Low in each side wall of an air shower, 350 m³/h of air returns to the blower. Design the removable panel that lets it in, carries the prefilter and closes the blower room.

From the wall's centreline and the site floor: the floor is at 42 mm, the next panel starts at 637, and the door frames are 920 apart. M5 standoffs, 7 high, are at ±407: screws at height 59, and studs at 620 on which the panel hangs while unscrewed. They may be 2 mm out of place, but the two on each side sit in cut holes of one sheet, and so move together. A lip seal, 796 x 543 outside and 10 wide, is stuck on the back, centred at 339.5. The prefilter, 738 x 420 with a 15 mm rim, is centred at 310. Its holders take M4 clinch studs at ±250, heights 90.5 and 539.5. An M18 beam sensor sits on the centreline at 560.

Wiped daily with 70% isopropanol. 1000 a year.

The air sets the perforation: 230 slots of 5 x 68 mm, 46 across and 5 up. They give 0.077 m² of opening, so 0.097 m³/s enters at about 1.3 m/s. The field is 680 x 376, inside the prefilter's free 708 x 390, so no slot is blocked by its rim.

At 1000 panels a year that is 230,000 equal slots, work for a turret punch. The 1 mm 304 blank is then folded into a pan, 840 x 587 and 8 deep. The edges stiffen it and reach back to the wall, hiding the 7 mm standoffs. A 4 mm gap remains to floor and next panel. Folding alone would leave the pan's corners open: each would be a 2 x 2 mm notch in the face between bare sheet ends, which can cut a hand that wipes the panel. So all four are TIG-welded shut and ground smooth, to the 2 mm outer radius of the bends.

The two lower holes are 9 mm, to allow an M5 that stands 2 mm off. The two upper ones are level slots, 9 x 5.5: they give the same play sideways but hold the height while the panel hangs. The sensor gets 18.5 mm, and the clinch studs 4 mm.

CAD program (FreeCAD, mm):

```python
"""Grille panel.

The origin is the middle of the front face, on the wall's centreline and 339.5 above the site floor; y points up, z away from the wall.
"""

import FreeCAD as App
import Part
from FreeCAD import Vector

SKIN_T = 1
CLEAR = {3: 3.4, 4: 4.5, 5: 5.5, 6: 6.6}  # clearance holes by thread
PANEL_W, PANEL_DEEP, PANEL_EDGE = 840, 8, 13
GRILLE_PANEL = (46, 633, 2, 2)  # from, to, fixings across and up
PANEL_HOLE = 9  # lets an M5 stand 2 off its place on the welded case
SLOT_W, SLOT_L, SLOT_PITCH, SLOT_COUNT = 5, 68, (15, 77), (46, 5)  # return grille
PREFILTER = (738, 420, 15)
PREFILTER_H = 310
RETAINER_STUDS = [(-250, 9.5), (250, 9.5)]
PREFILTER_LIFT = 10
RETAINER_H, RETAINER_SPAN = PREFILTER_H + PREFILTER_LIFT / 2, PREFILTER[1] + PREFILTER_LIFT
BEAM_H = 560
BEAM_HOLE = 18.5


def rounded_block(length, width, height, z, r):
    """Block standing on z, with all but its upper edges rounded."""
    block = Part.makeBox(length, width, height, Vector(-length / 2, -width / 2, z))
    edges = [e for e in block.Edges if e.CenterOfMass.z < z + height - 1e-6]
    return block.makeFillet(r, edges)


def tray(length, width, height, t):
    """Sheet on z = 0 with four flanges folded up; inner radii are one thickness."""
    # The corners are TIG-welded shut and ground to the bends' outer radius
    outside = rounded_block(length, width, height, 0, 2 * t)
    inside = rounded_block(length - 2 * t, width - 2 * t, height, t, t)
    return outside.cut(inside)


def middle(span):
    return (span[0] + span[1]) / 2


def panel_fixings(panel):
    """Fixings round the edge of a wall panel, at their heights above the floor."""
    low, high, across, up = panel
    width, height = PANEL_W - 2 * PANEL_EDGE, high - low - 2 * PANEL_EDGE
    return [(width * (i / (across - 1) - 0.5), low + PANEL_EDGE + height * j / (up - 1))
            for j in range(up) for i in range(across) if i in (0, across - 1) or j in (0, up - 1)]


def hangers(panel):
    return [(side * (PANEL_W / 2 - PANEL_EDGE), panel[1] - PANEL_EDGE) for side in (-1, 1)]


def round_cutter(radius, x, y):
    return Part.makeCylinder(radius, 3 * SKIN_T, Vector(x, y, -2 * SKIN_T))


def slot_cutter(length, width):
    """Cutter for a slot along x, centred on the origin."""
    r, z = width / 2, -2 * SKIN_T
    a = length / 2 - r
    outline = Part.Wire([
        Part.LineSegment(Vector(-a, -r, z), Vector(a, -r, z)).toShape(),
        Part.Arc(Vector(a, -r, z), Vector(a + r, 0, z), Vector(a, r, z)).toShape(),
        Part.LineSegment(Vector(a, r, z), Vector(-a, r, z)).toShape(),
        Part.Arc(Vector(-a, r, z), Vector(-a - r, 0, z), Vector(-a, -r, z)).toShape(),
    ])
    return Part.Face(outline).extrude(Vector(0, 0, 3 * SKIN_T))


def wall_panel(panel):
    """Shallow pan with its face on z = 0 and its edges folded back."""
    pan = tray(PANEL_W, panel[1] - panel[0], PANEL_DEEP, SKIN_T)
    pan = pan.rotated(Vector(0, 0, 0), Vector(1, 0, 0), 180)
    studs = hangers(panel)
    screws = [p for p in panel_fixings(panel) if p not in studs]
    cutters = [round_cutter(PANEL_HOLE / 2, x, y - middle(panel)) for x, y in screws]
    hanger_slot = slot_cutter(PANEL_HOLE, CLEAR[5])
    cutters += [hanger_slot.translated(Vector(x, y - middle(panel), 0)) for x, y in studs]
    return pan.cut(cutters)


panel = wall_panel(GRILLE_PANEL)

cutters = []
grille_slot = slot_cutter(SLOT_L, SLOT_W).rotated(Vector(0, 0, 0), Vector(0, 0, 1), 90)
for i in range(SLOT_COUNT[0]):
    for j in range(SLOT_COUNT[1]):
        x = (i - (SLOT_COUNT[0] - 1) / 2) * SLOT_PITCH[0]
        y = (j - (SLOT_COUNT[1] - 1) / 2) * SLOT_PITCH[1]
        cutters.append(grille_slot.translated(Vector(x, y + PREFILTER_H - middle(GRILLE_PANEL), 0)))
for x, y in RETAINER_STUDS:
    for side in (-1, 1):
        cutters.append(round_cutter(2, x, RETAINER_H - middle(GRILLE_PANEL) + side * (y + RETAINER_SPAN / 2)))
cutters.append(round_cutter(BEAM_HOLE / 2, 0, BEAM_H - middle(GRILLE_PANEL)))

result = panel.cut(cutters)
Part.show(result)
```
